Background: a hand-worked model excavator has a boom made of two equal side plates. Two syringes work between them, one to raise the boom and one to move the next link.

- Datum: the lower pivot, an M3 screw, with y up the boom and x forward.
- Upper pivot, also M3: (10.5, 129) mm.
- Two syringe seats rock in the plate on square-cut tabs, 4 x 3 mm in section, at (12, 77) and (-4.5, 29).
- A cross piece joins the pair with a tab 8 x 3 mm, centred at (-9.5, 11.5), its long side at 75° to x.
- Each plate has 3.5 mm of width, play included, between the tower outside and the parts inside.
- Worst load: 25 N a plate at the upper seat, up to 50 mm from the lower pivot's centre, with the upper pivot blocked.
- Dry classroom use. 6,000 a year.

With 3.5 mm of width to fill, 3 mm MDF leaves 0.25 mm of play on either side. Laser cutting gives the holes and the square-cornered slot in one pass.

The load hardly matters to the plate. 25 N × 50 mm makes 1,250 N mm about the pivot, and bends the plate with about 500 N mm at the upper seat. Over a section some 33 mm deep that is about 1 MPa. There is room for two 4 mm wide windows, which save a little weight.

Pivot holes are 3.2 mm for M3. The seat holes are 5.2 mm, because a 4 x 3 mm tab is 5 mm across its corners and must turn. The cross piece's slot is 8.2 x 3.2 mm, an easy fit for glue. The foot is rounded about the lower pivot, and 3.4 mm of wood remains above the upper hole.

The model, in CadQuery:

```python
"""Boom plate."""

from math import atan2, degrees, hypot
import cadquery as cq

T = 3
FIT = 0.2  # slot over tab
SLOT = T + FIT
RUN = 0.25  # round hole over its square trunnion
PIVOT_D = 3.2
ELBOW, BOOM_SEAT, STICK_SEAT = (10.5, 129), (12, 77), (-4.5, 29)
BOOM_SLOTS = [((14, 114), (1, 86)), ((-1.5, 68), (7.5, 38))]
WINDOW_W = 4
BRACE_AT = (-9.5, 11.5)
BRACE_ANGLE = 75
BRACE_TAB = 8
SEAT_TAB = 4


def outline(*corners):
    """A face through corners (x, y), or (x, y, radius) where they are rounded; counter-clockwise."""
    points = [corner[:2] for corner in corners]
    face = cq.Sketch().polygon(points + points[:1])
    for x, y, radius in (corner for corner in corners if len(corner) == 3):
        face = face.reset().vertices(cq.selectors.NearestToPointSelector((x, y, 0))).fillet(radius)
    return face.reset()


def trunnion_hole(tab):
    """The radius in which a square tab of that width turns."""
    return round(hypot(tab, T) + RUN, 1) / 2


plate = (
    cq.Workplane("XY")
    .placeSketch(outline((-17, -12.5, 22), (10, -12.5, 25),  # foot, inside the tower
                         (28, 12, 4), (21, 50, 200), (29, 134, 16), (-7.5, 134, 17), (-10.5, 66, 230), (-31, 9, 20)))
    .extrude(T)
)
for (x0, y0), (x1, y1) in BOOM_SLOTS:
    plate = (
        plate.pushPoints([((x0 + x1) / 2, (y0 + y1) / 2)])
        .slot2D(hypot(x1 - x0, y1 - y0) + WINDOW_W, WINDOW_W, degrees(atan2(y1 - y0, x1 - x0)))
        .cutBlind(T)
    )

result = (
    plate.pushPoints([(0, 0), ELBOW])
    .circle(PIVOT_D / 2)
    .cutBlind(T)
    .pushPoints([BOOM_SEAT, STICK_SEAT])
    .circle(trunnion_hole(SEAT_TAB))
    .cutBlind(T)
    .transformed(rotate=(0, 0, BRACE_ANGLE), offset=(*BRACE_AT, 0))
    .rect(BRACE_TAB + FIT, SLOT)
    .cutBlind(T)
)
```
